- Wrist side of a hand-operated tool changer on a robot arm; 1,000 a year, indoors, dust and splashes.
- Datum: centre of the rim round the wrist, z toward the tool.
- Wrist: Ø63 spigot entering 2.4 mm; four low-head M6 screws on Ø50 at 45°; Ø6 dowel at (25, 0).
- Tool: Ø62.96 pilot from z 11 to 16, on a Ø71 ring seated at z 16. The pilot is cut off flat at y 22.2 on both sides of the hook, and notched 14.6 wide from x -21.5 outward to clear the socket. On the hook's side its round is set back 1.2 along y, so that it does not jam in the bore as the tool rocks in. Its hook, 22 wide, y 16 to 30, reaches down to z 5 and grips a pressed Ø4 × 36 cross rod at y 26.7, z 11. The tool is rocked in about this rod.
- Latch: nose 12 wide, reaching y -23.8 and z 2.7, under a 2 mm catch plate seated at z 6.8 (M2.5 at ±10, -25.8). Its 14 wide button passes the rim at -y, above z 9.
- Contact block: seat z 5.4, M2 at (0, -0.7) and (0, 11.7).
- Socket: M10 × 0.75, 11 long, facing -x at z 8.7.
- Tipping moment 51 N m.

The part is a shallow cup crowded with openings, so I mill it from 7075-T6 and anodise it. The Ø63 bore leaves a 4 mm wall inside Ø71.

The floor is 4.4 mm thick. Counterbores for the wrist screws leave 3.4 mm under their heads and keep them below the tool. The hook's well goes down to z 4, 1 mm under the hook. The latch's nose ends only 0.3 mm above the wrist, so the floor is cut right through there.

Tipping puts about 0.8 kN on the rod. It is pressed into 7 mm of metal on each side of the hook's bay. Its hole starts from a Ø5 spot face, so the drill does not walk on the round wall.

Behind y 26 the rim falls away at 15°, which lets the tool rock in. A 13 mm wide boss inside the wall gives the socket's thread its length, and a 14.8 mm notch passes the button.

The model, in CadQuery:

```python
"""Robot half."""

import math
import cadquery as cq

LEAD_IN = 0.3
PRESS = 0.02
TOOL_R = 3.2
CHANGER_D, CUP_H, CUP_BORE, CUP_CHAMFER = 71, 16, 63, 2
WRIST_D = 63
WRIST_DEPTH = 2.4
WRIST_PCD = 50
WRIST_HOLE = 6.3
WRIST_DOWEL = 6
WRIST_BOLTS = [(WRIST_PCD / 2 * math.cos(a), WRIST_PCD / 2 * math.sin(a)) for a in map(math.radians, (45, 135, 225, 315))]
CUP_FLOOR, CUP_WELL, PIN_FLOOR = 6.8, 4, 5.4
WRIST_SEAT_D, WRIST_SEAT_Z = 11, 5.8  # for the wrist's four low-head screws, ISO 14580 or DIN 7984 M6 x 8, whose heads stay 0.8 or more under the tool
ROD_Y, ROD_Z, ROD_D, ROD_L = 26.7, 11, 4, 36
ROD_SPOT_D, ROD_SPOT_X = 5, -20  # a spot face gives the rod's drill a square start
ROCK_Y, ROCK_ANGLE, ROCK_ROOM = 26, 15, 1.2  # the rim falls away from y 26 on, the pilot's round is set back 1.2 on the hook's side, and the cup's flat wall stands 1.2 behind the pilot's flat, so that the tool can be rocked in
SOCKET_Z, SOCKET_SEAT, SOCKET_BOSS, SOCKET_BOSS_W, SOCKET_BOSS_Z, SOCKET_THREAD = 8.7, 33.5, 24, 13, 15, 14
SOCKET_D = 10
SOCKET_PITCH = 0.75
SOCKET_FLANGE = 11
NOTCH_W, NOTCH_Z = 14.8, 8.4
CATCH_SCREWS = [(-10, -25.8), (10, -25.8)]
CONTACT_Y = 5.5
PIN_SCREWS = [(0, CONTACT_Y - 6.2), (0, CONTACT_Y + 6.2)]
HOOK_W = 22
HOOK_Y0 = 16
HOOK_Y1 = 30
TOOL_BACK = 22.2
TAKE_UP = 0.6
STEM_W = 12
NOSE_Y = -23.8


def pocket(width, height, y, z):
    """A round-cornered pocket's room, centred on y, from z up."""
    return cq.Workplane("XY", origin=(0, y, z)).rect(width, height).extrude(CUP_H).edges("|Z").fillet(TOOL_R)


def level(z):
    """The workplane at height z."""
    return cq.Workplane("XY", origin=(0, 0, z))


def side(x, y, z):
    """A workplane that faces -x."""
    return cq.Workplane("ZY", origin=(x, y, z))


r = CHANGER_D / 2
wall_y = TOOL_BACK + ROCK_ROOM

# the hook clocks the tool in this bay
bay = (
    cq.Workplane("XY", origin=(0, HOOK_Y1 + 1 - 12, 0))
    .box(HOOK_W, 12, CUP_H, centered=(True, False, False))
    .edges("|Z and >Y")
    .fillet(TOOL_R)
)
room = (
    cq.Workplane("XY")
    .circle(CUP_BORE / 2)
    .extrude(CUP_H)
    .cut(cq.Workplane("XY", origin=(0, wall_y, 0)).box(CHANGER_D, CHANGER_D, CUP_H, centered=(True, False, False)))
    .edges("|Z")
    .edges(">Y")
    .fillet(TOOL_R)
    .union(bay)
    .edges("|Z")
    .edges(cq.selectors.BoxSelector((-HOOK_W / 2 - 0.5, wall_y - 0.5, -1), (HOOK_W / 2 + 0.5, wall_y + 0.5, CUP_H + 1)))
    .fillet(2)
)

socket_boss = (
    cq.Workplane("XY", origin=(-SOCKET_BOSS - 12, 0, 0))
    .box(12, SOCKET_BOSS_W, CUP_H, centered=(False, True, False))
    .edges("|Z and >X")
    .fillet(1)
)
floor = room.cut(socket_boss).edges("|Z").edges("<X").fillet(TOOL_R)

cup = (
    cq.Workplane("XZ")
    .polyline([
        (0, WRIST_DEPTH),
        (WRIST_D / 2, WRIST_DEPTH),
        (WRIST_D / 2, LEAD_IN),
        (WRIST_D / 2 + LEAD_IN, 0),
        (r - CUP_CHAMFER, 0),
        (r, CUP_CHAMFER),
        (r, CUP_H),
        (0, CUP_H),
    ])
    .close()
    .revolve(360, (0, 0), (0, 1))
    .cut(room.translate((0, 0, SOCKET_BOSS_Z)))
)
cup = cup.newObject(cup.faces(">Z").val().innerWires()[0].Edges()).chamfer(LEAD_IN)
cup = cup.cut(floor.translate((0, 0, CUP_FLOOR)))

# for the spring pins
cup = cup.cut(pocket(22, 18.4, CONTACT_Y, PIN_FLOOR))
# for the hook
well = HOOK_Y1 - HOOK_Y0 + 3.5
cup = cup.cut(pocket(HOOK_W, well, HOOK_Y1 + 1 - well / 2, CUP_WELL))
# for the latch's nose
cup = cup.cut(pocket(STEM_W + 1.2, 14.6, NOSE_Y - TAKE_UP - 2 + 14.6 / 2, 0))

cup = cup.cut(
    cq.Workplane("XY", origin=(0, -CUP_BORE / 2, NOTCH_Z)).box(NOTCH_W, 10, CUP_H, centered=(True, True, False))
)
cup = cup.cut(
    cq.Workplane("XY")
    .box(CHANGER_D, 20, 5, centered=(True, False, False))
    .rotate((0, 0, 0), (1, 0, 0), -ROCK_ANGLE)
    .translate((0, ROCK_Y, CUP_H))
)

cup = (
    cup.copyWorkplane(level(CUP_FLOOR))
    .pushPoints(WRIST_BOLTS)
    .cboreHole(WRIST_HOLE, WRIST_SEAT_D, CUP_FLOOR - WRIST_SEAT_Z)
    .copyWorkplane(level(CUP_FLOOR))
    .pushPoints(CATCH_SCREWS)
    .hole(2.5)
    .copyWorkplane(level(PIN_FLOOR))
    .pushPoints(PIN_SCREWS)
    .hole(2)
    # the wrist's dowel
    .copyWorkplane(level(CUP_FLOOR))
    .pushPoints([(WRIST_PCD / 2, 0)])
    .cskHole(WRIST_DOWEL, WRIST_DOWEL + 2 * LEAD_IN, 90)
)

# the rod's reamed hole, with room under the reamer
rod_bore = ROD_D - PRESS
rod_depth = ROD_L / 2 - ROD_SPOT_X
cup = (
    cup.copyWorkplane(side(-r, ROD_Y, ROD_Z))
    .hole(ROD_SPOT_D, r + ROD_SPOT_X)
    .copyWorkplane(side(ROD_SPOT_X, ROD_Y, ROD_Z))
    .cskHole(rod_bore, rod_bore + 2 * LEAD_IN, 90, rod_depth)
    .copyWorkplane(side(ROD_SPOT_X, ROD_Y, ROD_Z))
    .hole(rod_bore - 0.2, rod_depth + 0.6)
)

core = SOCKET_D - SOCKET_PITCH
cup = (
    cup.copyWorkplane(side(-r, 0, SOCKET_Z))
    .cboreHole(SOCKET_D, SOCKET_FLANGE, r - SOCKET_SEAT, SOCKET_THREAD)
    .copyWorkplane(side(-r, 0, SOCKET_Z))
    .hole(core, SOCKET_THREAD + 1.5 * SOCKET_PITCH + 0.05)
)

result = cup
```
